- Closes an RC servo's gear space and hangs the servo in its frame.
- Datum: case centre, z from the housing's bottom. Seam with the 35 x 15 mm case at z 15.5; a 0.5 mm lip enters, 0.55 inside the outline.
- Frame top at z 19, opening 35.5 x 15.5. Screws on 43 x 7.5 in grommets: 4 mm holes, 2.4 mm slots to the ends.
- Output, x -8: bearing 10 x 2.5 from z 25.9, 45 N; 6 mm shaft. Wheel 13.3 mm to z 22.4. Its lug (radius 6.2, 40° wide, toward -x) reaches z 25.2 and must stop at ±90°, 0.45 N m.
- Wheel 11.4 mm at x 1.1, to z 25.7. Pins 1.2 mm at x 1.1 (70 N) and 8.1 (30 N), to z 27.6.
- Screws 1.7 mm from below on 30.6 x 10.6, tips at z 20.5.
- A 7 mm link eye, 3 thick, swings at z 28.3, radius 20, ±60° from -y, pulling 22.5 N.
- Label 13 x 9.8 on top. 60,000 yearly.

The link's pull enters at the bearing and leaves at the frame screws, so the bearing seat and the ears belong in one piece. It's moulded in PA6-GF30 and parted under the ears.

The ears are 2 mm thick. The link's tilting moment, 22.5 N x 9.3 mm, puts up to 14 N on each screw. At 4 mm from the case that bends the ear at 11 MPa.

Walls are 1 mm, thinning to about 0.6 mm beside the output wheel, which nearly fills the width. At 60° the eye's edge is 6.5 mm from the centreline, so the roof narrows to 12.6 mm at the eye's lower edge and clears it by 0.2 mm.

The bearing's shoulder touches the outer ring only. Two ribs stop the lug. The pins end in blind 1.2 mm seats in bosses joined by a rib. A recess 0.15 mm deep places the label.

CAD program (FreeCAD, mm):

```python
"""Top cover."""

import math
import FreeCAD as App
import Part
from FreeCAD import Vector

STOP_ANGLE = 90  # hard stop each way; on the label's side the link's eye meets the roof first, at about 61
LENGTH, WIDTH, HEIGHT = 35, 15, 29.2
CORNER = 1.2
WALL = 1.0
DRAFT = 0.5
SLOPE = math.tan(math.radians(DRAFT))
DECK = 15.5
SEAM_BREAK = 0.15
LIP_SET, LIP_H, LIP_PLAY, LIP_BREAK = 0.55, 0.5, 0.05, 5.2  # stepped joints, broken at the corners
LEAD_IN = 0.3
RELIEF = 0.1
EAR_LENGTH, EAR_UNDER, EAR_T = 49, 19, 2
MOUNT_X, MOUNT_Y, MOUNT_D, MOUNT_SLOT = 43, 7.5, 4, 2.4  # mini servo mounting pattern
OUTPUT_X = -8
RIDGE_Z, EAVE_LEAD_Z, EAVE_MOTOR_Z = 27.3, 21.4, 22.9
SHOULDER_R, SKIRT_DRAFT = 0.25, 1.5
ROOF_Z, ROOF_FOOT_Z = 28.8, 22
ROOF_TOP = (-2.7, 13.9, 12, 1.6, 2.2)  # from x, to x, width, corner radius at the tower and at the far end
ROOF_FOOT = (-3.4, 16.4, 14, 2.2, 3)
TOWER_TOP_D, TOWER_FOOT_D = 12.8, 16.4
CROWN_D, SHAFT_HOLE_D = 11.4, 6.4
ROOF_R, WAIST_R = 0.3, 0.5
TOP_LABEL_X, TOP_LABEL_L, TOP_LABEL_W, LABEL_R = 6.2, 13, 9.8, 1
RECESS_MARGIN, RECESS_DEPTH = 0.3, 0.15


class Stage:
    def __init__(self, module, pinion, wheel, addendum, shift):
        self.module = module
        self.pinion = pinion
        self.wheel = wheel
        self.addendum = addendum
        self.shift = shift


STAGE_3 = Stage(0.4, 8, 27, 0.9, 0.2)
STAGE_4 = Stage(0.65, 9, 19, 0.9, 0.2)
MIDDLE_X = OUTPUT_X + STAGE_4.module * (STAGE_4.pinion + STAGE_4.wheel) / 2
MOTOR_X = MIDDLE_X + STAGE_3.module * (STAGE_3.pinion + STAGE_3.wheel) / 2
THRUST_PLAY, GEAR_FLOAT = 0.02, 0.14  # under each compound gear, and over the top one
COVER_PLAY = 0.1
PAD_H = 0.15
WHEEL_GAP = 0.3  # between wheels that overlap; 0.12 or more is left with all end float against it
FACE_1, FACE_2, FACE_3, FACE_4 = 0.8, 1.9, 3, 3.4  # width in mesh
FIRST_Z = DECK + PAD_H + THRUST_PLAY
SECOND_Z = FIRST_Z + FACE_1 + WHEEL_GAP
THIRD_Z = SECOND_Z + FACE_2 + WHEEL_GAP
THIRD_H = FACE_4 + WHEEL_GAP + FACE_3
GEAR_TOP = THIRD_Z + THIRD_H
PIN_D = 1.2
PIN_TOP = 27.6
PIN_BOSS_D = 2.9
PIN_RIB_Z = 26
OUTPUT_Z, OUTPUT_L = 17.5, 15.2  # height of its underside, whole length
OUTPUT_FACE = THIRD_Z + FACE_4 - OUTPUT_Z
SHAFT_TOP = OUTPUT_Z + OUTPUT_L
UPPER_BEARING, UPPER_BEARING_Z = (6, 10, 2.5), 25.9  # MR106: bore, outside, width
BEARING_PLAY, RING_RELIEF = 0.01, 0.1  # push fit; each bearing is shut in between two shoulders
SEAT_MOUTH_D, SEAT_ROOM_D = 10.3, 10.8
LUG_R, LUG_HALF_ANGLE, LUG_H = 6.2, 20, 2.8
STOP_RIB_ANGLE = 22
GEAR_ROOM = 0.2  # round the wheels and the lug
SCREW_X, SCREW_Y = 30.6, 10.6
SCREW_L = 19
SCREW_CLEAR, SCREW_PILOT, SCREW_SEAT, SCREW_ROOM = 1.9, 1.45, 1.5, 0.55
POST_D = 4
RIB_T = 0.9


def polar(radius, degrees, z):
    """A point at height z, seen from the output shaft."""
    angle = math.radians(degrees)
    return Vector(OUTPUT_X + radius * math.cos(angle), radius * math.sin(angle), z)


def grid(dx, dy, z):
    return [Vector(x, y, z) for x in (-dx / 2, dx / 2) for y in (-dy / 2, dy / 2)]


def at_height(edges, z):
    """Those edges that lie flat at height z."""
    return [e for e in edges if abs(e.BoundBox.ZMin - z) < 1e-3 and abs(e.BoundBox.ZMax - z) < 1e-3]


def tapered(diameter, height):
    """A drafted pin or boss: foot radius, top radius and height."""
    return diameter / 2, diameter / 2 - height * SLOPE, height


def flared(diameter, height):
    """A drafted pin or boss that is widest at its top."""
    return diameter / 2 - height * SLOPE, diameter / 2, height


def rounded_outline(x0, x1, width, near_r, far_r, z):
    y = width / 2
    corners = [
        (x1 - far_r, y - far_r, far_r),
        (x0 + near_r, y - near_r, near_r),
        (x0 + near_r, near_r - y, near_r),
        (x1 - far_r, far_r - y, far_r),
    ]
    arcs = [
        Part.makeCircle(r, Vector(cx, cy, z), Vector(0, 0, 1), 90 * i, 90 * i + 90)
        for i, (cx, cy, r) in enumerate(corners)
    ]
    edges = []
    for i, arc in enumerate(arcs):
        following = arcs[(i + 1) % 4]
        edges.append(arc)
        edges.append(Part.makeLine(arc.valueAt(arc.LastParameter), following.valueAt(following.FirstParameter)))
    return Part.Wire(edges)


def drafted_block(length, width, corner, z, height, draft):
    """Rounded block that narrows from height z; a negative height goes down."""
    inset = abs(height) * math.tan(math.radians(draft))
    foot = rounded_outline(-length / 2, length / 2, width, corner, corner, z)
    end = rounded_outline(
        inset - length / 2, length / 2 - inset, width - 2 * inset, corner - inset, corner - inset, z + height
    )
    return Part.makeLoft([foot, end], True, True)


def roof_outline(x0, x1, width, near_r, far_r, z, inset=0.0):
    return rounded_outline(x0 + inset, x1 - inset, width - 2 * inset, near_r, far_r - inset, z)


def above_shoulder(drop=0.0):
    """All that lies above the gable of the top cover."""
    points = [
        (-LENGTH / 2, EAVE_LEAD_Z - drop),
        (OUTPUT_X, RIDGE_Z - drop),
        (LENGTH / 2, EAVE_MOTOR_Z - drop),
        (LENGTH / 2, SHAFT_TOP),
        (-LENGTH / 2, SHAFT_TOP),
        (-LENGTH / 2, EAVE_LEAD_Z - drop),
    ]
    outline = Part.makePolygon([Vector(x, -WIDTH, z) for x, z in points])
    return Part.Face(outline).extrude(Vector(0, 2 * WIDTH, 0))


def sector(r0, r1, start, end, z):
    middle = (start + end) / 2
    return Part.Face(Part.Wire([
        Part.Arc(polar(r0, start, z), polar(r0, middle, z), polar(r0, end, z)).toShape(),
        Part.makeLine(polar(r0, end, z), polar(r1, end, z)),
        Part.Arc(polar(r1, end, z), polar(r1, middle, z), polar(r1, start, z)).toShape(),
        Part.makeLine(polar(r1, start, z), polar(r0, start, z)),
    ]))


def tip_radius(stage, teeth, shift):
    return stage.module * (teeth / 2 + stage.addendum + shift)


def wheel_room_d(stage):
    return 2 * (tip_radius(stage, stage.wheel, -stage.shift) + GEAR_ROOM)


def ring_step(bearing):
    """Diameters of the inner ring's outside and the outer ring's inside."""
    bore, outside, _ = bearing
    return bore + 0.3 * (outside - bore), outside - 0.3 * (outside - bore)


def top_cover_skin():
    # Skirt, cut to the gable
    skirt = drafted_block(LENGTH, WIDTH, CORNER, EAR_UNDER, RIDGE_Z + WALL - EAR_UNDER, SKIRT_DRAFT)
    skirt = skirt.cut(above_shoulder())
    gable = [e for e in skirt.Edges if e.BoundBox.ZMin > EAR_UNDER + EAR_T]
    skirt = skirt.makeFillet(SHOULDER_R, gable)
    lower = drafted_block(LENGTH, WIDTH, CORNER, EAR_UNDER, DECK - EAR_UNDER, DRAFT)
    lower = lower.makeChamfer(SEAM_BREAK, at_height(lower.Edges, DECK))
    skin = skirt.fuse(lower).removeSplitter()

    # Ears with four slotted holes
    ears = drafted_block(EAR_LENGTH, WIDTH, CORNER, EAR_UNDER, EAR_T, SKIRT_DRAFT)
    for p in grid(MOUNT_X, MOUNT_Y, EAR_UNDER):
        ears = ears.cut(Part.makeCylinder(MOUNT_D / 2, EAR_T, p))
    slot_l = EAR_LENGTH - MOUNT_X
    for p in grid(EAR_LENGTH, MOUNT_Y, EAR_UNDER):
        ears = ears.cut(Part.makeBox(slot_l, MOUNT_SLOT, EAR_T, p - Vector(slot_l / 2, MOUNT_SLOT / 2, 0)))
    upright = [e for e in ears.Edges if e.BoundBox.ZLength > EAR_T / 2 and abs(e.CenterOfMass.x) > MOUNT_X / 2]
    ears = ears.makeFillet(
        ROOF_R, [e for e in upright if abs(abs(abs(e.CenterOfMass.y) - MOUNT_Y / 2) - MOUNT_SLOT / 2) < 0.01]
    )
    skin = skin.fuse(ears).removeSplitter()

    # Tower and roof under one top face
    roof = Part.makeLoft([roof_outline(*ROOF_FOOT, ROOF_FOOT_Z), roof_outline(*ROOF_TOP, ROOF_Z)], True, True)
    tower = Part.makeCone(TOWER_FOOT_D / 2, TOWER_TOP_D / 2, ROOF_Z - ROOF_FOOT_Z, Vector(OUTPUT_X, 0, ROOF_FOOT_Z))
    crown = roof.fuse(tower).removeSplitter()
    crown = crown.makeFillet(WAIST_R, [e for e in crown.Edges if sharp_crease(e)])
    crown = crown.makeFillet(ROOF_R, at_height(crown.Edges, ROOF_Z))
    crown_w = WIDTH - 3 * SHOULDER_R
    crown = crown.common(Part.makeBox(LENGTH, crown_w, 2 * HEIGHT, Vector(-LENGTH / 2, -crown_w / 2, -HEIGHT)))
    skin = skin.fuse(crown).removeSplitter()
    skin = skin.fuse(
        Part.makeCone(CROWN_D / 2, CROWN_D / 2 - SEAM_BREAK, HEIGHT - ROOF_Z, Vector(OUTPUT_X, 0, ROOF_Z))
    ).removeSplitter()
    recess_l, recess_w = TOP_LABEL_L + 2 * RECESS_MARGIN, TOP_LABEL_W + 2 * RECESS_MARGIN
    recess_r = LABEL_R + RECESS_MARGIN
    recess = rounded_outline(
        TOP_LABEL_X - recess_l / 2, TOP_LABEL_X + recess_l / 2, recess_w, recess_r, recess_r, ROOF_Z
    )
    return skin.cut(Part.Face(recess).extrude(Vector(0, 0, -RECESS_DEPTH)))


def sharp_crease(edge):
    """True for the edges where the roof's wall runs into the tower."""
    middle = edge.valueAt((edge.FirstParameter + edge.LastParameter) / 2)
    tower = (TOWER_FOOT_D + (TOWER_TOP_D - TOWER_FOOT_D) * (middle.z - ROOF_FOOT_Z) / (ROOF_Z - ROOF_FOOT_Z)) / 2
    return edge.BoundBox.ZLength > 0.1 and abs(middle.y) > 1 and abs(math.hypot(middle.x - OUTPUT_X, middle.y) - tower) < 0.01


def corner_posts(height, play=0.0):
    """Where the lips of the stepped joints break off."""
    side = LIP_BREAK - 2 * play
    return [
        Part.makeBox(side, side, height, p - Vector(side / 2, side / 2, 0)) for p in grid(SCREW_X, SCREW_Y, DECK)
    ]


def gear_room():
    """The hollow of the top cover"""
    ceiling, bearing_top = UPPER_BEARING_Z, UPPER_BEARING_Z + UPPER_BEARING[2] + COVER_PLAY
    wheel_room_top = OUTPUT_Z + OUTPUT_FACE + GEAR_ROOM
    room = drafted_block(
        LENGTH - 2 * WALL, WIDTH - 2 * WALL, max(CORNER - WALL, 0.4), DECK, ceiling - DECK, DRAFT
    )
    room = room.cut(above_shoulder(1.2 * WALL))

    # Under the roof
    room = room.fuse(Part.makeLoft([
        roof_outline(*ROOF_FOOT, ROOF_FOOT_Z - WALL, inset=WALL),
        roof_outline(*ROOF_TOP, ROOF_Z - RECESS_DEPTH - WALL, inset=WALL),
    ], True, True)).removeSplitter()

    # Round the third gear, the output gear and its lug
    for cone in (
        Part.makeCone(*tapered(wheel_room_d(STAGE_3), ceiling - EAR_UNDER), Vector(MIDDLE_X, 0, EAR_UNDER)),
        Part.makeCone(*tapered(wheel_room_d(STAGE_4), wheel_room_top - DECK), Vector(OUTPUT_X, 0, DECK)),
        Part.makeCone(
            *tapered(2 * (LUG_R + GEAR_ROOM), wheel_room_top + LUG_H - EAR_UNDER), Vector(OUTPUT_X, 0, EAR_UNDER)
        ),
        Part.makeCone(*tapered(SEAT_ROOM_D, ceiling - EAR_UNDER), Vector(OUTPUT_X, 0, EAR_UNDER)),
    ):
        room = room.fuse(cone).removeSplitter()

    # Stop ribs
    face = 180 - STOP_ANGLE - LUG_HALF_ANGLE
    for start in (face - STOP_RIB_ANGLE, -face):
        rib = sector(SEAT_MOUTH_D / 2, WIDTH / 2, start, start + STOP_RIB_ANGLE, wheel_room_top)
        room = room.cut(rib.extrude(Vector(0, 0, HEIGHT - wheel_room_top)))

    # Corner posts, and the bosses of the gear pins with their rib
    for p in grid(SCREW_X, SCREW_Y, DECK):
        room = room.cut(Part.makeCone(POST_D / 2, POST_D / 2 + (HEIGHT - DECK) * SLOPE, HEIGHT - DECK, p))
    for x in (MIDDLE_X, MOTOR_X):
        room = room.cut(Part.makeCone(*flared(PIN_BOSS_D, HEIGHT - GEAR_TOP), Vector(x, 0, GEAR_TOP + GEAR_FLOAT)))
    room = room.cut(
        Part.makeBox(MOTOR_X - ROOF_TOP[0], RIB_T, HEIGHT - ceiling, Vector(ROOF_TOP[0], -RIB_T / 2, PIN_RIB_Z))
    )

    # Rebate for the lip of the middle case
    inset = LIP_SET - LIP_PLAY
    outline = rounded_outline(
        inset - LENGTH / 2, LENGTH / 2 - inset, WIDTH - 2 * inset, CORNER - inset, CORNER - inset, DECK
    )
    rebate = Part.Face(outline).extrude(Vector(0, 0, LIP_H + RELIEF))
    for post in corner_posts(LIP_H + RELIEF, RELIEF):
        rebate = rebate.cut(post)
    room = room.fuse(rebate).removeSplitter()

    # Bearing seat: the shoulder bears on the outer ring only
    seat = Vector(OUTPUT_X, 0, ceiling)
    seat_r = (UPPER_BEARING[1] + BEARING_PLAY) / 2
    for step in (
        Part.makeCone(SEAT_MOUTH_D / 2, seat_r, LEAD_IN, seat),
        Part.makeCylinder(seat_r, bearing_top - ceiling, seat),
        Part.makeCylinder(ring_step(UPPER_BEARING)[0] / 2 + GEAR_ROOM, bearing_top + RING_RELIEF - ceiling, seat),
        Part.makeCylinder(SHAFT_HOLE_D / 2, HEIGHT - ceiling, seat),
    ):
        room = room.fuse(step).removeSplitter()
    return room


cover = top_cover_skin().cut(gear_room())
for p in grid(SCREW_X, SCREW_Y, DECK):
    cover = cover.cut(Part.makeCone(*tapered(SCREW_PILOT, SCREW_SEAT + SCREW_L + SCREW_ROOM - DECK), p))
    cover = cover.cut(Part.makeCone(SCREW_CLEAR / 2, SCREW_PILOT / 2 - LEAD_IN * SLOPE, LEAD_IN, p))
for x in (MIDDLE_X, MOTOR_X):
    p = Vector(x, 0, GEAR_TOP + GEAR_FLOAT)
    cover = cover.cut(Part.makeCylinder(PIN_D / 2, PIN_TOP + COVER_PLAY - GEAR_TOP - GEAR_FLOAT, p))
    cover = cover.cut(Part.makeCone(PIN_D / 2 + LEAD_IN, PIN_D / 2, LEAD_IN, p))

result = cover.removeSplitter()
Part.show(result)
```
